An electrical cabinet of 1.9 mm sheet hangs on the upright side plate of a welding turntable. Two bars between them take its screws.

- The side plate is steel, 542 mm high. One bar lies 110 mm to each side of its middle.
- Each bar takes two M8 x 16 screws, 43 and 483 mm above the plate's lower edge. Through washer and sheet they reach 12.5 mm past the cabinet's back, and must not touch the side plate.
- The cabinet weighs about 25 kg, with its centre of mass some 140 mm in front of its back.
- A 150 N pull on the open door acts at a lever of 0.69 m about the bars, which are 220 mm apart. That pulls one bar outward with 150 x 0.69 / 0.22 = 470 N.
- The place is dusty, with welding spatter.
- 120 bars a year.

Thin sheet needs a solid thread behind it, at two heights on each side. One length of flat bar gives both threads in line, with nothing to cut but its ends and two holes. It is sawn from S235, tapped M8, and welded to the side plate.

The section is 38.1 x 15.875 mm. The thickness takes the full 12.5 mm of screw and leaves 3.4 mm before the side plate. The width leaves 15 mm beside each hole, so the 16 mm washer's pressure falls wholly on bar.

At 480 mm long, it runs 20 mm past each hole's centre.

Load decides little here. If one M8 screw took the whole 470 N, its stress would be 470 / 36.6 = 13 MPa.

The model, in build123d:

```python
"""Cabinet bar. y points up from the bar's middle, 263 mm above the side plate's lower edge; z = 0 lies on the side plate."""

import math
from build123d import *

BAR_W, BAR_T, BAR_L = 38.1, 15.875, 480
CAB_HOLES = (220, 440)
UP = (Align.CENTER, Align.CENTER, Align.MIN)


def polar(radius, angle):
    return radius * math.cos(math.radians(angle)), radius * math.sin(math.radians(angle))


def bolt_circle(diameter, count, start=0):
    return [polar(diameter / 2, start + k * 360 / count) for k in range(count)]


BAR_HOLES = bolt_circle(CAB_HOLES[1], 2, 90)

with BuildPart() as piece:
    Box(BAR_W, BAR_L, BAR_T, align=UP)
    with Locations(*BAR_HOLES):
        Hole(4)

result = piece.part
```
